- Turns the water from a level hose down toward a candle flame, on a robot car's sweeping nozzle.
- Datum: the mouth that takes the hose, on the hose's axis; x forward.
- Hose: soft, 8 mm outside, 6 mm bore, glued in.
- Outlet: 34° below level. A nozzle cap is glued on there; its socket is 10.2 mm across and 5.5 deep, its base 17 mm across.
- Water: 6 ml/s at up to 0.1 bar, no leaks.
- It hangs free on the hose end and is swept from side to side, so it should be light and short: no more than 40 mm along x.
- 200 a year, indoors.

This piece has to be watertight, and a curved bore can't be drilled in one go. Resin printing gives dense walls and the bend together, with no mould to pay for at 200 a year. It prints standing on the hose's mouth, from which the rest leans only 34°.

The hose goes 10 mm deep into an 8.2 mm socket, with 0.2 mm for glue, and stops at a shoulder. A small lead-in helps the soft end enter. The 13 mm body leaves a 2.4 mm wall there, thinning toward the rounded mouth.

The bore is 5 mm: at 6 ml/s the water moves at only 6,000 / 19.6 = 306 mm/s, so the bend costs little pressure. It turns on a 9 mm radius, which keeps the piece short. The outlet ends in a spigot 10 mm across and 5 long, chamfered at its tip. The step from 13 to 10 mm is the face that the cap seats on.

The part in CadQuery (millimetres):

```python
"""Nozzle elbow."""

import math
import cadquery as cq

LEAD_IN = 0.5
HOSE_D = 8
ELBOW_D = 13
ELBOW_L = 14
ELBOW_R = 9
ELBOW_SOCKET = 10
ELBOW_BORE = 5
NOZZLE_DIP = 34
SPIGOT_D = 10
SPIGOT_L = 5
GLUE_PLAY = 0.2


def elbow_end():
    """Where the cap seats on the elbow; its z is the way of the jet."""
    dip = math.radians(NOZZLE_DIP)
    return cq.Plane(
        origin=(ELBOW_L + ELBOW_R * math.sin(dip), 0, ELBOW_R * (math.cos(dip) - 1)),
        xDir=(0, 1, 0),
        normal=(math.cos(dip), 0, -math.sin(dip)),
    )


end, socket = elbow_end(), HOSE_D + GLUE_PLAY

# the socket for the hose, rounded off toward it
elbow = (
    cq.Workplane("XY")
    .moveTo(ELBOW_L, ELBOW_D / 2)
    .lineTo(6, ELBOW_D / 2)
    .tangentArcPoint((0, socket / 2 + 1), relative=False)
    .lineTo(0, socket / 2 + LEAD_IN / 2)
    .lineTo(LEAD_IN, socket / 2)
    .lineTo(ELBOW_SOCKET, socket / 2)
    .lineTo(ELBOW_SOCKET, ELBOW_BORE / 2)
    .lineTo(ELBOW_L, ELBOW_BORE / 2)
    .close()
    .revolve(360, (0, 0), (1, 0))
)

bend = (
    cq.Workplane("YZ", origin=(ELBOW_L, 0, 0))
    .circle(ELBOW_D / 2)
    .circle(ELBOW_BORE / 2)
    .revolve(NOZZLE_DIP, (0, -ELBOW_R), (1, -ELBOW_R))
)

spigot = (
    cq.Workplane(end)
    .circle(SPIGOT_D / 2)
    .circle(ELBOW_BORE / 2)
    .extrude(SPIGOT_L)
    .faces(">X")
    .edges(cq.selectors.RadiusNthSelector(-1))
    .chamfer(LEAD_IN)
)

result = elbow.union(bend).union(spigot)
```
